This panel closes the back of an incubator's outer door and carries a heated liner. Positions are (x; height) from the liner's centre, seen from the front, in mm.

- Door body: 680 wide, from −475 to 375, with returns 12 wide, 30 at the bottom. M3 threads: (0, ±270; −450, 368), (−333; −429, 329), (333; −404).
- Liner, up to 195 °C, held 3 off the panel by M4 studs: (±308.5; ±90, ±270), (±85, ±255; ±329.5). Heater and mat behind it are 11 thick. Its knob recess, radius 41 at (−262; 0), slopes inward at 27°.
- Seal ring, 676 × 718 outside, its corners cut off at 45°, 58 along each side, with a 24.5 wide foot.
- Strikers, 25 × 6.4: (−318; −446, 346). Hinge leaves, 38 high: (338; −435, 335).
- Cable duct at (309; −379.5): two 9 mm cable bushes 11.6 apart, M3 screws 37 apart, all in one upright line.
- Earth stud M4: (−100; −409).
- 1,500 yearly.

Heater and mat are 11 mm thick, but the liner stands only 3 mm off the panel. So the panel is a frame with a window of 600 × 642 mm that lets them through.

The sides of the frame are 38 mm wide, which supports the seal's 24.5 mm foot and leaves 6 mm of sheet between the stud holes and the window. Round the knob's recess a 45 mm radius widens the window. A straight edge would come within about 1 mm of the hot liner; this keeps the full 3 mm.

Outside it measures 676 × 828 mm, 2 mm inside the door body at the sides and top, and it laps the bottom return by 10 mm. The lower hinge opening would leave a 0.5 mm sliver at the bottom edge, so it runs out there.

With no bends, the part is 1 mm steel DC01, cut flat by laser and powder-coated. The cable duct's screws go into press-in nuts, since 1 mm sheet holds too little thread.

CAD program (OpenSCAD, mm):

```openscad
// Door panel.

$fn = 96;

WIDTH = 680;
HEIGHT = 850;
FOOT_H = 24;
THIN = 1;  // sheet gauge
MID = FOOT_H + HEIGHT / 2;
TOP = FOOT_H + HEIGHT;
CLEAR = 4.8;  // for M4
CLINCH = 4.2;  // shank of the M3 self-clinching nuts
ROOM_Z = 499;
KNOB_X = -262;
SILL = 30;
HINGE_X = 342;
HINGE_PITCH = 770;
HINGE_H = 38;
RECESS_R = 41;
WINDOW = [600, 642, 60];
GUIDE_Z = 119.5;
HORN_R = 33;
CABLE_PITCH = 11.6;
STRIKER_X = -318;
ROLLER_OUT = 396;

// Places on the door: x, height above the floor (the liner's centre is at ROOM_Z)
HORN_AT = [HINGE_X - HORN_R, GUIDE_Z];
PANEL_SCREWS = [
    for (x = [-270, 0, 270], z = [49, 867]) [x, z],
    [-333, 70], [-333, 828], [333, 95]
];
HORN_SCREWS = [for (s = [-1, 1]) HORN_AT + [0, s * 18.5]];
CORD_GRIPS = [for (s = [-1, 1]) HORN_AT + [0, s * CABLE_PITCH / 2]];
LINER_STUDS = [
    for (p = [[308.5, 90], [308.5, 270], [85, 329.5], [255, 329.5]], sx = [-1, 1], sz = [-1, 1])
        [sx * p[0], ROOM_Z + sz * p[1]]
];
EARTH_STUD = [-100, 90];

low = FOOT_H + SILL - 10;
high = TOP - 2;

module rounded_rectangle(w, h, r) {
    offset(r = r) square([w - 2 * r, h - 2 * r], center = true);
}

module pierce(places, d) {
    for (p = places) translate(p) circle(d = d);
}

// Ways through the door's inner side for the strikers and the hinge leaves.
module door_openings() {
    for (s = [-1, 1]) {
        translate([STRIKER_X, MID + s * ROLLER_OUT])
            square([30, 12], center = true);
        translate([HINGE_X, MID + s * HINGE_PITCH / 2])
            square([30, HINGE_H + 1], center = true);
    }
}

// The panel's origin is at the middle of the window.
translate([0, -ROOM_Z, 0])
    linear_extrude(height = THIN)
        difference() {
            translate([0, (low + high) / 2])
                rounded_rectangle(WIDTH - 4, high - low, 2);
            translate([0, ROOM_Z])
                rounded_rectangle(WINDOW[0], WINDOW[1], WINDOW[2]);
            translate([KNOB_X, ROOM_Z])
                circle(r = RECESS_R + 4);
            door_openings();
            translate([HINGE_X, low])  // the lower hinge's opening runs out at the edge
                square([30, 4], center = true);
            pierce(HORN_SCREWS, CLINCH);
            pierce(PANEL_SCREWS, 4);
            pierce([EARTH_STUD], 4);
            pierce(LINER_STUDS, CLEAR);
            pierce(CORD_GRIPS, 9);
        }
```
